At the bottom of a robot's mast, a tube 48.3 mm across with a 2.6 mm wall has to be joined to the deck, so that it can be taken off again. Under the 1.9 mm deck sheet lies a steel pad with four M10 threads on an 88 mm square about the mast's axis. Cables run down inside the tube and on through the deck. A housing's lid ends 75 mm ahead of the axis. Someone slapping the stop button pushes with 200 N, 832 mm above the deck. The place is hosed daily. 200 a year.

The slap makes 200 × 0.832 = 166 N m at the deck. Two of the screws hold it, with about 800 N each, and the opposite edge bears the same 1,600 N, 36 mm from the tube. In 9.53 mm plate, 120 mm wide, that is 32 MPa, so the foot stays flat and the mast doesn't rock.

A 120 mm square leaves 16 mm from each screw's centre to the edge, and 15 mm to the lid in front. The corners are rounded to 10 mm. The middle hole is 43.1 mm, the same as the tube's bore: the tube's wall stands fully on the plate for the weld, and the cables meet no step between the two. Four 11 mm holes take the screws. The foot is 304, like the mast and the deck, laser-cut in one go, welded tight to the tube and passivated.

The part in FreeCAD (millimetres):

```python
"""Mast foot."""

import FreeCAD as App
import Part
from FreeCAD import Vector

PLATE = 9.53
CLEAR = {3: 3.4, 4: 4.5, 5: 5.5, 6: 6.6, 8: 9, 10: 11, 12: 13.5}
MAST_D = 48.3
MAST_WALL = 2.6
MAST_FOOT = 120
MAST_FOOT_HOLES = 88
side = MAST_FOOT
thickness = PLATE
pitch = MAST_FOOT_HOLES
screw = 10

plate = Part.makeBox(side, side, thickness, Vector(-side / 2, -side / 2, 0))
corners = [e for e in plate.Edges if e.BoundBox.ZLength > thickness / 2]
plate = plate.makeFillet(10, corners)

holes = [Part.makeCylinder(MAST_D / 2 - MAST_WALL, thickness + 2, Vector(0, 0, -1))]
for x in (-pitch / 2, pitch / 2):
    for y in (-pitch / 2, pitch / 2):
        holes.append(Part.makeCylinder(CLEAR[screw] / 2, thickness + 2, Vector(x, y, -1)))

result = plate.cut(holes)
Part.show(result)
```
